On top of a transformer core, this insulator leads six winding wires to plug-in connectors and holds the fuse housing. Datum: centre of the core's top, x across, y rearward, heights upward. Wires of 0.63 and 1.25 mm rise at y 31.5, through an opening 52 mm wide from y 25 to 39.5; resin sets there from 10.5 mm down, the coil starts 22.5 mm down. Connectors, 4 x 3.4 mm, stand at (±19.5, -5.2), (±10.5, -27.3), (-4, -5.2) and (4, 23.5), with the wire at height 5. Behind the core's middle leg the coil former has a groove 30.4 x 2.4 mm. The housing is 55 mm wide inside, y -30.5 to 42, with side windows at y 0.5, 3.7 mm wide at their lower edge, height 2.2. A plate with a 4.2 mm hole at (0, 0.5) rests at height 12.5. Lifting can pull one window up with 74 N. Flame-retardant; 20,000 a year.

Six enamelled wire ends must stay apart and in place while connectors are pressed over them, so the base is one injection moulding in flame-retardant PBT with 30% glass. It is 54.4 mm wide, 0.3 mm clear of the housing on each side.

Each wire has its own channel, 3.6 mm wide. At the connector it lies in V notches over a 1.2 mm anvil, which supports it while the connector cuts in. The pocket's lower part is 0.08 mm undersize and grips the connector.

Seven fins, 2.2 mm thick, part the rising wires. They reach 21 mm down, so 10.5 mm is set in resin. A tongue, 30 x 2.2 mm and 64 mm long, runs 41.5 mm into the former's groove and steadies the base before the resin is poured.

A ramped barb on each side stands in the housing's window. Lifting puts up to 74 N on one of them, or 54 MPa with the housing pushed to one side. A 4 mm peg locates the plate.

The part in FreeCAD (millimetres):

```python
"""Base."""

import math

import FreeCAD as App
import Part
from FreeCAD import Vector

DRAFT, PLAY, SLACK, TIGHT = 0.5, 0.2, 0.3, 0.08
STACK = 50
MARGINS = {"Inner primary": "Inner margin", "Secondary": "Middle margin", "Outer primary": "Outer margin"}  # tape at both ends
PRIMARY_WIRE = 0.63
SECONDARY_WIRE = 1.25
WIRES = dict(zip(MARGINS, (PRIMARY_WIRE, SECONDARY_WIRE, PRIMARY_WIRE)))
BLOCK_W = 59
BLOCK_Y = (-32.5, 44)
WALL = 2
PITCH = 13
POLE_X = [PITCH * k for k in (-1.5, -0.5, 0.5, 1.5)]  # terminals H1 X1 X2 H4, contacts A B C D
STEP_Y = 28.5
FLOOR = 24.5
JUMPER_Y = -22.8
PARTITION_T = 1.4
LATCH_Y, LATCH_Z, WINDOW_W = 0.5, 2.2, (3.7, 8)
BARB = 0.8
RAMP_H = 2.5
INSET = WALL + 0.3
BASE_W, BASE_H, PLATE_T = BLOCK_W - 2 * INSET, 12.5, 2
PLATE_Y = (BLOCK_Y[0] + INSET, BLOCK_Y[1] - INSET)
CHANNEL_W, CHANNEL_Z, RELIEF_W, RELIEF_X = 3.6, 2.8, 2.2, (-24, -15, 0, 15, 24)
FIN_T, FIN_X, FIN_Y, FIN_DIP = 2.2, (*RELIEF_X, -7.25, 7.25), 36, 21
TONGUE_W, TONGUE_T, TONGUE_L = 30, 2.2, 64
PEG_D = 4
PEG_TAPER = 3
ANVIL_L, NOTCH_W = 1.2, 2.6
RETURN_RIVET_Y = 28
BLADE_REACH = 4.5
BLADE_SHIFT = 4
CONNECTOR_W = 4
CONNECTOR_L = 3.4
CONNECTOR_SEAT = 2.9
WIRE_Z = 5
CLIP_Y = (-9.7, 16.5)
LEADS = {"A": ("Inner primary", POLE_X[0], CLIP_Y[0] + BLADE_REACH),
         "B": ("Outer primary", POLE_X[1] - BLADE_SHIFT, JUMPER_Y - BLADE_REACH),
         "C": ("Inner primary", POLE_X[2] + BLADE_SHIFT, JUMPER_Y - BLADE_REACH),
         "D": ("Outer primary", POLE_X[3], CLIP_Y[0] + BLADE_REACH),
         "XF": ("Secondary", -BLADE_SHIFT, CLIP_Y[0] + BLADE_REACH),
         "X2": ("Secondary", BLADE_SHIFT, RETURN_RIVET_Y - BLADE_REACH)}


def about(middle, length):
    return middle - length / 2, middle + length / 2


def frustum(size0, size1, centre, z1):
    """A block centred on a point, with one (x, y) size there and another at z1."""
    (x0, y0), (x1, y1) = [(w / 2, d / 2) for w, d in (size0, size1)]
    rise = z1 - centre.z
    block = Part.makeWedge(-x0, 0, -y0, -y1, -x1, x0, abs(rise), y0, y1, x1)
    block.Placement = App.Placement(centre, App.Rotation(Vector(1, 0, 0), 90 if rise > 0 else -90))
    return block


def drafted(width, ys, z0, z1, xs=(0,)):
    """Blocks at each x, full size at z0 and drafted toward z1: ribs when added, pockets when subtracted."""
    length = ys[1] - ys[0]
    inset = 2 * abs(z1 - z0) * math.tan(math.radians(DRAFT))
    return Part.makeCompound([
        frustum((width, length), (width - inset, length - inset), Vector(x, sum(ys) / 2, z0), z1)
        for x in xs])


def prism(points, y, half_length):
    """A profile of (x, z) points, extruded to both sides of y."""
    corners = [Vector(x, y - half_length, z) for x, z in points]
    face = Part.Face(Part.makePolygon(corners + corners[:1]))
    return face.extrude(Vector(0, 2 * half_length, 0))


def window_width(z):
    """The width of a latch's V-shaped window at a height."""
    return WINDOW_W[0] + (WINDOW_W[1] - WINDOW_W[0]) * (z - LATCH_Z) / (FLOOR - LATCH_Z)


def catches():
    """Two ramped barbs that stand in the latch windows, with slack so that the latches always close."""
    z0, z1 = LATCH_Z + SLACK, BASE_H
    root, crest = BASE_W / 2, BLOCK_W / 2 - WALL + BARB
    barb = prism([(root - BARB, z0), (crest, z0), (crest, z1 - RAMP_H), (root, z1), (root - BARB, z1)],
                 LATCH_Y, WINDOW_W[1])
    barbs = Part.makeCompound([barb, barb.mirror(Vector(0, 0, 0), Vector(1, 0, 0))])
    sizes = [(2 * (crest - (z1 - z) * math.tan(math.radians(DRAFT))), window_width(z) - 2 * PLAY)
             for z in (z0, z1)]
    return barbs.common(frustum(*sizes, Vector(0, LATCH_Y, z0), z1))


def channel(winding, x, y):
    """A lead's channel and its connector's pocket. The wire lies over an anvil, in a V notch at each side, and is trimmed beyond them."""
    seat, half = WIRE_Z - WIRES[winding] / 2, WIRES[winding] / 2 + SLACK
    room = drafted(CHANNEL_W, (PLATE_Y[0] + WALL, STEP_Y), BASE_H, CHANNEL_Z, [x])
    room = room.cut(drafted(2 * CHANNEL_W, about(y, CONNECTOR_L + 2 * PARTITION_T), CHANNEL_Z, BASE_H, [x]))
    width, length = CONNECTOR_W - TIGHT, CONNECTOR_L - TIGHT
    room = room.fuse(Part.makeBox(width, length, CONNECTOR_SEAT,
                                  Vector(x - width / 2, y - length / 2, CHANNEL_Z)))
    room = room.fuse(drafted(CONNECTOR_W + PLAY, about(y, CONNECTOR_L + PLAY), BASE_H, CHANNEL_Z + CONNECTOR_SEAT, [x]))
    room = room.cut(drafted(2 * CHANNEL_W, about(y, ANVIL_L), CHANNEL_Z, seat, [x]))
    room = room.fuse(prism([(x - half, seat), (x + half, seat), (x + NOTCH_W / 2, BASE_H), (x - NOTCH_W / 2, BASE_H)],
                           y, CONNECTOR_L))
    return room.removeSplitter()


def base_channels():
    return [channel(*end) for end in LEADS.values()]


tongue_y = about(STACK / 2 + TONGUE_T / 2, TONGUE_T)
base = drafted(BASE_W, (PLATE_Y[0], tongue_y[1] + PLAY), BASE_H, 0)
base = base.fuse(drafted(FIN_T, (STACK / 2, PLATE_Y[1]), BASE_H, 0, FIN_X))  # fins part the leads
base = base.fuse(drafted(FIN_T, (STACK / 2, FIN_Y), BASE_H, -FIN_DIP, FIN_X))  # and dip into the resin
base = base.fuse(drafted(TONGUE_W, tongue_y, 0, -TONGUE_L)).removeSplitter()
for room in base_channels():
    base = base.cut(room)
base = base.cut(drafted(RELIEF_W, (PLATE_Y[0] + WALL, STACK / 2 - PLAY), 0, BASE_H - WALL, RELIEF_X))
base = base.fuse(catches())
peg = Part.makeCone(PEG_D / 2, PEG_D / 2 - PLATE_T * math.tan(math.radians(PEG_TAPER)), PLATE_T,
                    Vector(0, LATCH_Y, BASE_H))  # locates the carrier plate
base = base.fuse(peg).removeSplitter()

result = base
Part.show(result)
```
